Under each rotor of a toy quadcopter a small motor hangs from the frame's pod. This part encloses it and is also the landing leg. Datum: rotor axis on the pod's underside, z up, x toward the body, in mm.

- Pod outline: radius 7.25 about the datum, 5.15 about the motor's axis at x 6.75.
- Screw pilots, 1.1 across, at (15.7, -0.8) and 9.1 out at ±120°.
- Motor: 7 across, lower end at z -13.5, loses 1 W. Steady that end and keep the motor in. Air comes down beside it.
- Bearing boss 5.2 across to z -3.6; turning shaft head to z -4.8.
- Two 0.6 mm leads go from the motor's lower end up to (11.9, 1.2).
- Soft foot: stem 2.4 x 2, knob 2.9 x 1.5. Leg ends at z -20.3.
- Landing: 0.17 J a leg, from 0.85 m.
- Make 800,000 a year.

Leg, motor housing and lead duct share one ABS moulding, open at the top so that a single core forms the whole inside.

A tube 9.5 mm across with a 1 mm wall surrounds the motor and tapers into a leg 4.4 mm across at its end. Four ribs steady the last 2.8 mm of the can, and two ledges 0.15 mm beneath it stop it from slipping out. A shallow cap beside the tube clears the bearing boss and shaft head.

Air leaves through a window about 4.7 mm wide on the outer side. A narrower slot on the inner side lets the leads into a duct, which takes them up to the frame. Both openings run up to the open top, so core and cavity meet in them without slides.

Three ears carry the screws. The leg's end has a 2.2 mm hole that squeezes the foot's stem, with a wider room above for its knob.

CAD program (build123d, mm):

```python
"""Motor cover. Here z starts at the ground under the foot, so the brief's datum, on the pod's underside, lies at z 23.2."""

from functools import cache
from math import acos, cos, degrees, radians, sin, tan
from build123d import *

WALL = 1.0
DRAFT = 1.0
DEEP_DRAFT = 0.6
PLAY = 0.1
CATCH_GAP = 0.15  # under catches and stops
SPOKE_HALF = 1.85
BLOCK_HALF = 2.6
BLOCK_END = 18.2
MODULE = 0.3
PINION_TEETH = 11
GEAR_TEETH = 34
CENTRES = MODULE * (PINION_TEETH + GEAR_TEETH) / 2
CUP_R = 7.25
CUP_NOSE_R = 5.15
CUP_FLOOR = 27.2
POD_SEAM = 23.2
MOTOR_D = 7.0
MOTOR_L = 16.5
MOTOR_TOP = CUP_FLOOR - WALL
MOTOR_END = MOTOR_TOP - MOTOR_L
PLATE_Z, EAR_Z, CAP_Z, DUCT_Z, TUBE_Z, LEG_Z = 22.0, 20.4, 17.0, 15.0, 6.1, 2.9
TUBE_R, CAP_R, DUCT_END, EAR_AT = 4.75, 4.0, 13.5, 9.1
LEG_TOP_R, LEG_R, VENT_W, VENT_Z = 3.0, 2.2, 2.0, 7.4
OUTER_VENT_W, OUTER_VENT_Z = 4.6, 8.8
GUIDE_ANGLES, GUIDE_TOP = (60, 115, 245, 300), 12.5  # ribs that steady the motor's lower end
STEM_D = 2.4
STEM_L = 2.0
KNOB_D = 2.9
POD_SCREWS = [(15.7, -0.8)] + [(EAR_AT * cos(radians(a)), EAR_AT * sin(radians(a))) for a in (120, 240)]
CLEAR_D = 1.6


def level(z):
    return Plane.XY.offset(z)


def polar(r, angle, centre=(0, 0)):
    return centre[0] + r * cos(radians(angle)), centre[1] + r * sin(radians(angle))


def egg(big, small):
    """Plan of a pod: a circle round the rotor shaft, one round the motor, and their tangents."""
    touch = degrees(acos((big - small) / CENTRES))
    with BuildSketch() as plan:
        with BuildLine():
            ThreePointArc(polar(big, touch), (-big, 0), polar(big, -touch))
            ThreePointArc(polar(small, touch, (CENTRES, 0)), (CENTRES + small, 0), polar(small, -touch, (CENTRES, 0)))
            for s in (1, -1):
                Line(polar(big, s * touch), polar(small, s * touch, (CENTRES, 0)))
        make_face()
    return plan.face()


def drafted(plan, start, end, draft=DRAFT):
    """A plan drawn up or down from one height to another, narrowing by the draft."""
    with BuildPart() as prism:
        with BuildSketch(level(start)) as sketch:
            add(plan)
        extrude(sketch.sketch, abs(end - start), dir=(0, 0, 1 if end > start else -1), taper=draft)
    return prism.part


def rectangle(x0, x1, y0, y1, r=0.0):
    with BuildSketch() as plan:
        with Locations(((x0 + x1) / 2, (y0 + y1) / 2)):
            RectangleRounded(abs(x1 - x0), abs(y1 - y0), r) if r else Rectangle(abs(x1 - x0), abs(y1 - y0))
    return plan.face()


def pin(d, start, end, draft=0.0, at=(0, 0)):
    """A boss or core pin of diameter d at its start."""
    tip = d / 2 - abs(end - start) * tan(radians(draft))
    with BuildPart() as round_:
        with BuildSketch(Plane.XZ) as half:
            Polygon((0, start), (d / 2, start), (tip, end), (0, end), align=None)
        revolve(half.sketch, Axis.Z)
    return round_.part.moved(Location(at))


def turned(*points):
    """A polygon of (radius, height) revolved about z."""
    with BuildPart() as round_:
        with BuildSketch(Plane.XZ) as half:
            Polygon(*points, align=None)
        revolve(half.sketch, Axis.Z)
    return round_.part


def motor_cover_room():
    """Room for the motor, the lower bush and the leads, with the slot through which the leads reach the duct, and a vent on each side."""
    bore = TUBE_R - WALL
    with BuildPart() as room:
        tube = pin(2 * bore, POD_SEAM, TUBE_Z + WALL, DEEP_DRAFT - 0.05, (CENTRES, 0))
        add(tube.fillet(0.6, tube.edges().sort_by(Axis.Z)[:1]))
        for s in (1, -1):  # ledges under the motor's end cap
            add(drafted(rectangle(CENTRES - 0.6, CENTRES + 0.6, s * 2.3, s * TUBE_R), TUBE_Z, MOTOR_END - CATCH_GAP), mode=Mode.SUBTRACT)
        with Locations((CENTRES, 0)):
            guide = turned((MOTOR_D / 2, TUBE_Z), (TUBE_R, TUBE_Z), (TUBE_R, GUIDE_TOP + 1.5), (bore, GUIDE_TOP + 1.5), (MOTOR_D / 2 + 0.03, GUIDE_TOP))
            guide &= drafted(rectangle(0, TUBE_R + 1, -0.5, 0.5), TUBE_Z, GUIDE_TOP + 2)
            add([guide.rotate(Axis.Z, angle) for angle in GUIDE_ANGLES], mode=Mode.SUBTRACT)
        add(pin(KNOB_D + 3 * PLAY, TUBE_Z + WALL, LEG_Z + STEM_L, DRAFT, (CENTRES, 0)))  # room for the foot's knob
        add(drafted(egg(CAP_R - WALL, bore - 0.05), POD_SEAM, CAP_Z + WALL))
        add(drafted(rectangle(CENTRES, DUCT_END - WALL + 0.05, WALL - BLOCK_HALF, BLOCK_HALF - WALL, 0.3), POD_SEAM, DUCT_Z + WALL, DEEP_DRAFT))
        add(drafted(rectangle(CENTRES, CENTRES + TUBE_R + 0.15, -VENT_W / 2 - 0.15, VENT_W / 2 + 0.15), POD_SEAM, VENT_Z, DEEP_DRAFT))
        add(drafted(rectangle(CENTRES - TUBE_R - 0.15, CENTRES, -OUTER_VENT_W / 2 - 0.15, OUTER_VENT_W / 2 + 0.15), POD_SEAM, OUTER_VENT_Z, DEEP_DRAFT))
    return room.part


@cache
def make_motor_cover():
    with BuildPart() as cover:
        add(drafted(egg(CUP_R, CUP_NOSE_R), POD_SEAM, PLATE_Z, 3))
        cap = drafted(egg(CAP_R + 0.05, TUBE_R + 0.1), POD_SEAM, CAP_Z)
        add(cap.fillet(0.6, cap.edges().group_by(Axis.Z)[0]))
        tube = pin(2 * TUBE_R, POD_SEAM, TUBE_Z, DEEP_DRAFT - 0.05, (CENTRES, 0))
        add(tube.fillet(1.3, tube.edges().sort_by(Axis.Z)[:1]))
        with Locations((CENTRES, 0)):
            add(turned((0, LEG_Z), (LEG_R, LEG_Z), (LEG_TOP_R, TUBE_Z + 0.3), (0, TUBE_Z + 0.3)))
        # duct for the leads, and three ears
        add(drafted(rectangle(CENTRES, DUCT_END + 0.05, -BLOCK_HALF - 0.03, BLOCK_HALF + 0.03, 0.8), POD_SEAM, DUCT_Z, DEEP_DRAFT))
        add(drafted(rectangle(CENTRES, BLOCK_END, 0.05 - BLOCK_HALF, BLOCK_HALF - 0.05, 1.2), POD_SEAM, EAR_Z))
        for angle in (120, 240):
            add(drafted(rectangle(0, EAR_AT + SPOKE_HALF + 0.1, -SPOKE_HALF - 0.1, SPOKE_HALF + 0.1, SPOKE_HALF), POD_SEAM, EAR_Z).rotate(Axis.Z, angle))
        add(motor_cover_room(), mode=Mode.SUBTRACT)
        for at in POD_SCREWS:
            add(pin(CLEAR_D, EAR_Z, POD_SEAM, at=at), mode=Mode.SUBTRACT)
        with Locations((CENTRES, 0)):  # socket for the foot
            r = STEM_D / 2 - 0.1
            add(turned((0, LEG_Z), (r + 0.25, LEG_Z), (r, LEG_Z + 0.3), (r, TUBE_Z + WALL), (0, TUBE_Z + WALL)), mode=Mode.SUBTRACT)
    return cover.part


result = make_motor_cover()
```
